Where a drone's hollow arm meets its body, spray must not follow the wires inside. The opening is a round hole, 22 mm across, through a 6 mm aluminium wall; measured from its centre, two power leads of 4.5 mm pass at (±3.6, −3) and a 2 mm signal lead at (0, 3), and they slide up to 22 mm lengthwise whenever the arm is folded. We need 1,200 closures a year, fitted by hand and light enough to ignore.

The closure has to press on the wall and on three leads, yet let the leads slide. Closed-cell foam does both without glue and doesn't soak up liquid. A moulded rubber grommet would grip the leads harder and need a mould.

The disc is 25 mm across, so the 22 mm hole squeezes it by 3 mm and holds it. At 4 mm thick it sits within the 6 mm wall. The three holes match the leads' diameters, and the squeeze closes the foam on them. Between the two power leads 2.7 mm of foam remains, enough to stay whole when cut.

All edges are straight through the sheet, so a steel-rule die cuts the disc and its holes in one stroke. Slits from the rim to each hole remove no material and let the leads be laid in from the side.

The model, in build123d:

```python
"""Arm seal. Slit from the rim to each hole for laying the leads in; the slits are not drawn."""

from build123d import *

SEAL_D, SEAL_T, ARM_LEAD_D, SIGNAL_D, LEAD_RISE = 25, 4, 4.5, 2, 3  # a foam plug shuts the cable bore round the arm's three leads
OUTLET_PITCH = 7.2
ARM_LEADS = [(-OUTLET_PITCH / 2, -LEAD_RISE), (OUTLET_PITCH / 2, -LEAD_RISE)]


def holes(points, diameter):
    """Round holes in the open sketch."""
    with Locations(*points):
        Circle(diameter / 2, mode=Mode.SUBTRACT)


with BuildPart() as seal:
    with BuildSketch():
        Circle(SEAL_D / 2)
        holes(ARM_LEADS, ARM_LEAD_D)
        holes([(0, LEAD_RISE)], SIGNAL_D)
    extrude(amount=SEAL_T)

result = seal.part
```
